This panel closes the rear of a draw-out breaker's frame, joins its shelves and side plates, and holds three poles against 2 kN as the breaker is pushed onto its cell's bars. From the centre line and the frame's lower edge, the poles stand at x 0 and ±140, each with insulator noses 117 x 29 round studs at heights 237 and 477, a 29 mm boss 31 above each stud, and M8 bolts at ±54, 39 above and 45 below it, plus hinge bolts at 318 and 340. Side plates meet its front at x ±228 to 233, an earth tongue 28 x 6 passes at x 176 to 204 from height 23, pole dashpots between heights 133 and 172 are serviced from behind, and the cell's rails, 482 between centres, reach up to 35; the studs carry 1200 A at 60 Hz, and we build 600 a year. The wiring passes through a grommet in a 20 mm hole at x -166, on the left from the front, at height 574; three barrier clips are held by M5 screws that thread into the panel at height 578, one in line with each pole; and four 14 mm holes for hooks lie at x ±224, heights 467 and 607.

Steel round a single phase heats up, and that decides the openings. Each row of studs passes through one window, 400 x 32, shared by all three poles: their currents largely cancel there, whereas three separate holes would each put a steel ring round one phase. Slots 31 wide run up from the window for the bosses.

The panel is 5 mm S235, laser-cut, bent and painted. At 600 a year a die for so many openings would be hard to pay back. Its sides are bent rearward into a channel 490 wide and 28 deep, which stiffens it against the 2 kN, about 330 N a stud. Below height 40 everything beyond x ±233 is cut away, which clears the rails by 5.

Three windows of 100 x 45 give access to the dashpots. The one for the earth tongue is 36 x 11, so the tongue has 4 mm at each side.

The model, in CadQuery:

```python
"""Back panel. With the breaker drawn out, each dashpot is read, set and filled through its own window."""

import cadquery as cq

BOTH = (-1, 1)
CLEAR = {3: 3.4, 4: 4.5, 5: 5.5, 6: 6.6, 8: 9, 10: 11, 12: 13.5}
PAN_HALF = 245
BASE_Z = 23
PLATE_T, PANEL_Y, PANEL_HIGH, PANEL_REAR, RAIL_ROOM = 5, 80, 645, 108, 40
SIDE_IN = 228
PANEL_BACK, SIDE_OUT = PANEL_Y + PLATE_T, SIDE_IN + PLATE_T
HOOK_D, HOOK_HOLES = 14, [(s * 224, z) for s in BOTH for z in (467, 607)]
POT_WINDOW = (100, 131, 176)
EARTH_X = 212
EARTH_T = 6
PITCH = 140
POLES = (-PITCH, 0, PITCH)
UPPER_STUD, LOWER_STUD = 477, 237
BASE_SCREWS = [(s * 54, z) for s in BOTH for z in (-45, 39)]
BLOCK_BOLT = 31
HINGE_BOLTS = (318, 340)
LATCH_SCREW_Z = 578
GROMMET_D = 20
PANEL_GROMMET = (-166, 574)

STUDS = [(x, z) for z in (UPPER_STUD, LOWER_STUD) for x in POLES]

web = cq.Workplane("XZ", origin=(0, PANEL_BACK, 0))


def channel(half, front, radius):
    """A full-height block from front to the rear of the panel, with its two front corners rounded."""
    return (
        cq.Workplane("XY", origin=(0, front, 0))
        .box(2 * half, PANEL_REAR - front, PANEL_HIGH, centered=(True, False, False))
        .edges("|Z and <Y")
        .fillet(radius)
    )


def windows(wide, high, radius, *centres):
    """Round-cornered openings through the web."""
    return web.pushPoints(centres).rect(wide, high).extrude(PLATE_T).edges("|Y").fillet(radius)


def holes(d, *centres):
    return web.pushPoints(centres).circle(d / 2).extrude(PLATE_T)


wide, sill, head = POT_WINDOW

panel = channel(PAN_HALF, PANEL_Y, 2 * PLATE_T).cut(channel(PAN_HALF - PLATE_T, PANEL_BACK, PLATE_T))

# clears the cell's rails
rails = (
    cq.Workplane("XZ", origin=(0, PANEL_REAR, 0))
    .pushPoints([(s * (SIDE_OUT + 2 * PAN_HALF) / 2, 0) for s in BOTH])
    .rect(2 * PAN_HALF - SIDE_OUT, 2 * RAIL_ROOM)
    .extrude(PANEL_REAR - PANEL_Y)
    .edges("|Y")
    .fillet(1.5)
)
panel = panel.cut(rails)

# one window for all poles: no steel ring round a phase
panel = panel.cut(windows(2 * PITCH + 120, 32, 5, (0, UPPER_STUD), (0, LOWER_STUD)))
panel = panel.cut(
    web.pushPoints([(x, z + BLOCK_BOLT / 2) for x, z in STUDS])
    .slot2D(BLOCK_BOLT + 31, 31, 90)
    .extrude(PLATE_T)
)

panel = (
    panel.cut(holes(CLEAR[8], *[(x + u, z + v) for x, z in STUDS for u, v in BASE_SCREWS]))
    .cut(holes(CLEAR[8], *[(x, z) for x in POLES for z in HINGE_BOLTS]))
    .cut(holes(5, *[(x, LATCH_SCREW_Z) for x in POLES]))
    .cut(holes(GROMMET_D, PANEL_GROMMET))
    .cut(holes(HOOK_D, *HOOK_HOLES))
)

panel = panel.cut(windows(wide, head - sill, 8, *[(x, (sill + head) / 2) for x in POLES]))
panel = panel.cut(windows(36, EARTH_T + 5, 2, (EARTH_X - 22, BASE_Z + (EARTH_T + 1) / 2)))

result = panel
```
